- One of two opposed jaws that grip sprues of 3 to 9 mm. Datum: its pivot, a hardened 3 mm dowel 10 mm from the gripper's centre line, in an 8.2 mm slot.
- Piston: flat face, axis 16 mm behind the pivot; when open, the face lies 2.8 mm inside it. Pushes outward 5.1 mm to shut, with 68 N at 6 bar and 90 N at 8.
- Tip: 35.5 mm ahead when shut, at least 22 N at 6 bar, opening at least 9 mm from centre.
- Spring: 6 mm across, 6 mm ahead, seated 3 mm outside the pivot; 14 N open, 23 N shut, bowing toward the tip.
- Stops on the housing: a side face level with the pivot when open; a front face 6.5 mm behind it at 18 degrees.
- Facing jaw: 90 degree teeth, 1.5 mm pitch, first groove 0.9 mm from its tip.
- 5 million grips; 1,500 jaws a year.

Over 5 million grips, teeth and pivot need a hard surface, so I mill the jaw from 7075 and have it hard anodised. The pivot hole is reamed to 3.08 mm and closes to 3.05 mm with its coat.

The tail ends in a 2 mm radius cam, 17.8 mm behind the pivot, which rolls and slides on the piston. Shut, it gives (68 × 17.3 − 23 × 6.6) / 35.5 = 29 N at the tip before friction. The tail is about 3 mm thick where it is most stressed, at 90 × 5 / 12 mm³ = 38 MPa.

A thickness of 8 mm leaves play in the slot. The spring's pocket is 6.4 mm wide and flares by 1.3 mm toward the tip for the bow. A flat on the tail stops the opening. The heel bears on a land 6 to 7 mm from the pivot and is relieved nearer in.

Eighteen grooves start 0.15 mm from the tip, half a pitch off the facing jaw's, so the teeth interlace. The toothed face falls back 0.7 degrees, so the tips meet first.

CAD program (CadQuery, mm):

```python
"""Upper jaw."""

from math import cos, radians, sin, sqrt, tan
import cadquery as cq

BREAK = 0.3                     # chamfer at mouths and edges
WEB_T = 1
CORE_X = 10                     # side face of the housing's core, which stops the jaw when open
CORE_Z = 23                     # the core's front face, which stops the heel
PIVOT_X, PIVOT_Z = 10, 29.5
JAW_T = 8
JAW_HOLE = 3.08                 # reamed; 3.05 with its hard coat, and greased, it runs on the pin
JAW_SWING = 16.5                # from open until the teeth meet
JAW_OVERRUN = 18                # the heel meets the core
HEEL_REACH, HEEL_LAND = 8, 2    # it bears on a land at its far end, this far from the pivot along the core
HEEL_RELIEF = 0.5               # and falls away from the core nearer the pivot
JAW_REACH, JAW_BACK, TIP_R = 35.5, 5.3, 0.8
TAIL_BACK = 6.5                 # 33 over the tails when shut
TEETH, TOOTH_PITCH, TOOTH_DEPTH = 18, 1.5, 0.65
CREST = -PIVOT_X - 0.25         # shut, the crests at the tip pass the middle and interlace
TOOTH_RAKE = 0.7                # degrees that the toothed face falls back from the tip: the tips meet first, whichever jaw leads
UPPER_GROOVE = 0.15             # from the tip to the first groove
TOOTHED_L = 25.8                # the last teeth lie inside the housing's slot
CAM_R, CAM_Y = 2, -17.8         # the tail's cam
JAW_FILLET = 2.2
POCKET_W, POCKET_R, SPRING_Y = 6.4, 3, 6    # the spring's pocket at its floor
POCKET_FLARE = 1.3              # its mouth widens toward the tip: room for the spring's bow when the jaws are shut
SPRING_L = 26
PISTON_L = 6.6
PISTON_HOME = WEB_T / 2 + 0.1   # from the middle of the body, with the jaws on their stops


def turned(x, y, angle):
    a = radians(angle)
    return x * cos(a) - y * sin(a), x * sin(a) + y * cos(a)


def opened(x, y):
    """Where a point of the shut jaw lies when the jaw is open."""
    return turned(x, y, -JAW_SWING)


FACE_ANGLE = JAW_SWING - TOOTH_RAKE
FACE_X, FACE_L = turned(CREST, JAW_REACH, -TOOTH_RAKE)      # the tip, with the toothed face turned along y


def on_face(depth, y):
    """Where a point at that depth under the crests lies when the jaw is open."""
    return turned(FACE_X + depth, y, -FACE_ANGLE)


CAM_X = PISTON_HOME + PISTON_L + CAM_R - PIVOT_X
POCKET_FLOOR = SPRING_L / 2 - PIVOT_X
JAW_INSIDE = on_face(0, FACE_L - TOOTHED_L)[0]


def corners(body, *points):
    """The upright edges of a body that lie at the given points."""
    upright = body.edges("|Z")
    return body.newObject([upright.edges(cq.selectors.NearestToPointSelector((x, y, 0))).val() for x, y in points])


def jaw_blank():
    """The jaw before its teeth are cut: finger, heel, pad and tail."""
    slope, pad = tan(radians(JAW_SWING)), CORE_X - PIVOT_X
    tip = opened(CREST, JAW_REACH)
    tip_back = (JAW_BACK, tip[1] - (JAW_BACK - tip[0]) * slope)
    heel_root = (JAW_INSIDE, 0)
    land = [turned(x, CORE_Z - PIVOT_Z, -JAW_OVERRUN) for x in (-HEEL_REACH, HEEL_LAND - HEEL_REACH)]
    throat = (pad, (CORE_Z - PIVOT_Z - pad * sin(radians(JAW_OVERRUN))) / cos(radians(JAW_OVERRUN)) + HEEL_RELIEF)
    cam_start = (pad, CAM_Y + sqrt(CAM_R ** 2 - (CAM_X - pad) ** 2))
    cam_shut = turned(CAM_X, CAM_Y, JAW_SWING)
    cam_end, tail_end = opened(cam_shut[0], cam_shut[1] - CAM_R), opened(TAIL_BACK, cam_shut[1] - CAM_R)
    knee = (JAW_BACK, tail_end[1] + (JAW_BACK - tail_end[0]) / slope)
    blank = (
        cq.Workplane("XY")
        .polyline([cam_end, tail_end, knee, tip_back, tip, on_face(0, FACE_L - TOOTHED_L), heel_root, *land, throat, cam_start])
        .threePointArc((CAM_X - CAM_R, CAM_Y), cam_end)
        .close()
        .extrude(JAW_T / 2, both=True)
    )
    blank = corners(blank, heel_root, throat, cam_start).fillet(JAW_FILLET)
    return corners(blank, tip_back, land[0]).fillet(TIP_R)


def grooves(first):
    """How far from the pivot the grooves between the teeth lie."""
    return [FACE_L - first - k * TOOTH_PITCH for k in range(TEETH)]


def tooth_cutter(first):
    """The room in front of the teeth, with a 90 degree ridge for each groove."""
    ys = grooves(first)
    points = [on_face(TOOTH_DEPTH - TOOTH_PITCH, ys[0] + TOOTH_PITCH)]
    for y in ys[:-1]:
        points.append(on_face(TOOTH_DEPTH, y))
        points.append(on_face(TOOTH_DEPTH - TOOTH_PITCH / 2, y - TOOTH_PITCH / 2))
    points.append(on_face(TOOTH_DEPTH, ys[-1]))
    points.append(on_face(TOOTH_DEPTH - TOOTH_PITCH, ys[-1] - TOOTH_PITCH))
    return cq.Workplane("XY").polyline(points).close().extrude(JAW_T, both=True)


def pocket_section(flare, more=0):
    """The spring's pocket seen along the spring, as (y, z) of the jaw; more widens it all round."""
    return (
        cq.Sketch()
        .push([(SPRING_Y + flare / 2, 0)])
        .rect(POCKET_W + flare + 2 * more, POCKET_W + 2 * more)
        .reset()
        .vertices()
        .fillet(POCKET_R + more)
    )


first = UPPER_GROOVE

jaw = jaw_blank().faces("|Z").edges().chamfer(BREAK)
jaw = jaw.cut(tooth_cutter(first))
jaw = jaw.cut(cq.Workplane("XY").circle(JAW_HOLE / 2).extrude(JAW_T, both=True))
jaw = (
    jaw.edges("%CIRCLE")
    .edges(cq.selectors.BoxSelector((-JAW_HOLE, -JAW_HOLE, -JAW_T), (JAW_HOLE, JAW_HOLE, JAW_T), boundingbox=True))
    .chamfer(BREAK)
)

# The spring's pocket, and the lead-in at its mouth
inside = cq.Workplane("YZ", origin=(JAW_INSIDE, 0, 0))
pocket = inside.placeSketch(
    pocket_section(POCKET_FLARE),
    pocket_section(0).moved(cq.Location(cq.Vector(0, 0, POCKET_FLOOR - JAW_INSIDE))),
).loft()
lead_in = (
    cq.Workplane("YZ", origin=(JAW_INSIDE, 0, 0))
    .placeSketch(pocket_section(POCKET_FLARE, BREAK))
    .extrude(2 * BREAK, taper=45)
)

result = jaw.cut(pocket).cut(lead_in)
```
